Between a lamp joint and its hand nut sits a visible washer that passes on the clamping force. When the arm swings, this washer must stay still with the pivot pin, or the arm would undo the nut.

- Below: a flat face 23.6 mm across, which turns under the washer.
- Through the middle: an M5 thread.
- The pin has a collar 9 mm across with two flats 6.9 mm apart. It lies between 0.6 and 1.9 mm above the flat face when the joint is new and clamped.
- Wear may bring the washer up to 0.3 mm closer to the collar, and it must still clamp.
- Above: a spring washer 10 mm across, pressed with 360 N.
- It should match polished brass. 1,800 a year.

Brass C360, turned and parted off from bar, matches the joint and slides well enough on it. The washer is 16.5 mm across and 3.5 mm thick. Its top edge is rounded to 2 mm, which still leaves a 12.5 mm flat for the spring washer.

A pocket milled in the underside, 10.5 x 7 mm with rounded corners, drops over the collar. With 0.1 mm in all between its sides and the flats, the washer can hardly turn on the pin. The pocket is 2.3 mm deep, while the collar's top is at 1.9. The 0.4 mm between them covers the wear, so the force always goes to the joint and never to the collar.

That leaves a web of 1.2 mm under the spring washer, the weakest place in the piece. A deeper pocket would thin it further. The hole is 5.3 mm, free on the M5 thread.

CAD program (CadQuery, mm):

```python
"""Dome washer."""

import cadquery as cq

LIFT = 0.6  # from the flat face up to the collar, with the joint new and clamped
DOME_D = 16.5
DOME_T = 3.5
PIVOT_CLEAR = 5.3
KEY_T = 1.3
KEY_L = 10.5
KEY_W = 7
TAKE_UP = 0.4  # room over the collar, so that the washer still clamps a worn joint
KEY_DEPTH = LIFT + KEY_T + TAKE_UP

key_pocket = cq.Workplane("XY").rect(KEY_L, KEY_W).extrude(KEY_DEPTH).edges("|Z").fillet(2.2)

washer = (
    cq.Workplane("XY")
    .circle(DOME_D / 2)
    .extrude(DOME_T)
    .faces(">Z")
    .edges()
    .fillet(2)
    .faces(">Z")
    .workplane()
    .hole(PIVOT_CLEAR)
    .cut(key_pocket)  # turns with the pivot, so the arm can't undo the wing nut
)

result = washer
```
